- A swinging arm carries one drive wheel and its gearmotor under a mobile robot. One design must serve the left and right sides.
- Datum: wheel axle, x away from the pivot, y up, arm level.
- Pivot: a steel tube 25 mm across at (-140, 0), to be joined to the arm.
- Gearmotor: flat face with M6 threads at (±32, -5) and (±32, 44). Its shaft is 23 mm thick where it passes the arm.
- The wheel hub starts 12.5 mm from the gearmotor's face.
- Spring seat: a 40 x 40 x 8 mm steel plate, joined to the outer face at x = -92, y = 12.5 to 20.5. The spring pushes it down with 500 N.
- Upper stop: a rubber pad, x = 10 to 50, underside at y = 82.5, to be met when the arm has swung up 6 degrees.
- Worst wheel load 750 N, 28.5 mm outside the arm's middle, with 150 N sideways at the floor, 67.5 mm down.
- Needed: 100 a year.

Only 12.5 mm lies between gearmotor and hub, so a flat plate suits better than a box section. I use 8 mm S235, laser cut, to which tube and spring seat can be welded. That leaves 4.5 mm to the hub, too little for M6 cap heads, so the four screws are countersunk. The countersinks are on both faces, and the same plate then fits left or right.

Twist is the main load: 750 N x 28.5 plus 150 N x 67.5 is 31.5 N m. Where the plate is about 52 high, next to the pivot tube, that gives about 32 MPa of shear.

The plate tapers toward the pivot and keeps at least 8 mm round the tube's 25.2 hole. A 25 hole clears the shaft. A round-topped horn at x = 30 stands 65 above the axle; at 6 degrees it meets the pad, and its 10 mm radius doesn't dig into the rubber.

The model, in OpenSCAD:

```openscad
// Wheel arm.

$fn = 96;

LEAD = 0.5;  // lead-in chamfer
CLEAR = 6.6;  // M6
SUNK = 13.5;  // countersinks for ISO 10642
PLATE_Z = 155;
WHEEL_X = -28;
WHEEL_D = 135;
AXLE_Z = WHEEL_D / 2;
AXLE_D = 17;
SWING_T = 8;
BUMP = 6;
BUMP_PAD = [40, 14, 5];
PIVOT_X = -168;
PIVOT_Z = AXLE_Z;
PIVOT_TUBE = 25;
GEARBOX_SCREWS = [for (x = [-32, 32], z = [-5, 44]) [x, z]];  // from the axle

PIVOT_AT = [PIVOT_X - WHEEL_X, PIVOT_Z - AXLE_Z];
HORN_X = 30;  // the horn meets its rubber pad at the top of the travel

nose = PIVOT_AT[0] - 21;
horn = (PLATE_Z - BUMP_PAD[2] - PIVOT_Z - 10 - (HORN_X - PIVOT_AT[0]) * sin(BUMP)) / cos(BUMP);

module outline() {
    difference() {
        union() {
            offset(r = 12) offset(delta = -12)
                polygon([[nose, -21], [50, -21], [50, 58], [-48, 58], [nose, 19]]);
            hull()
                for (y = [horn - 15, horn])
                    translate([HORN_X, y]) circle(d = 20);
        }
        circle(r = AXLE_D / 2 + 4);
        translate(PIVOT_AT) circle(r = PIVOT_TUBE / 2 + 0.1);
    }
}

// Countersink going down from z = 0
module sink() {
    h = SUNK / 2 + LEAD - CLEAR / 4;
    translate([0, 0, LEAD - h])
        cylinder(h = h, r1 = CLEAR / 4, r2 = SUNK / 2 + LEAD);
}

// sunk on both faces, to fit either side
module screw_hole() {
    translate([0, 0, -1]) cylinder(h = SWING_T + 2, d = CLEAR);
    translate([0, 0, SWING_T]) sink();
    mirror([0, 0, 1]) sink();
}

difference() {
    linear_extrude(height = SWING_T) outline();
    for (p = GEARBOX_SCREWS)
        translate(p) screw_hole();
}
```
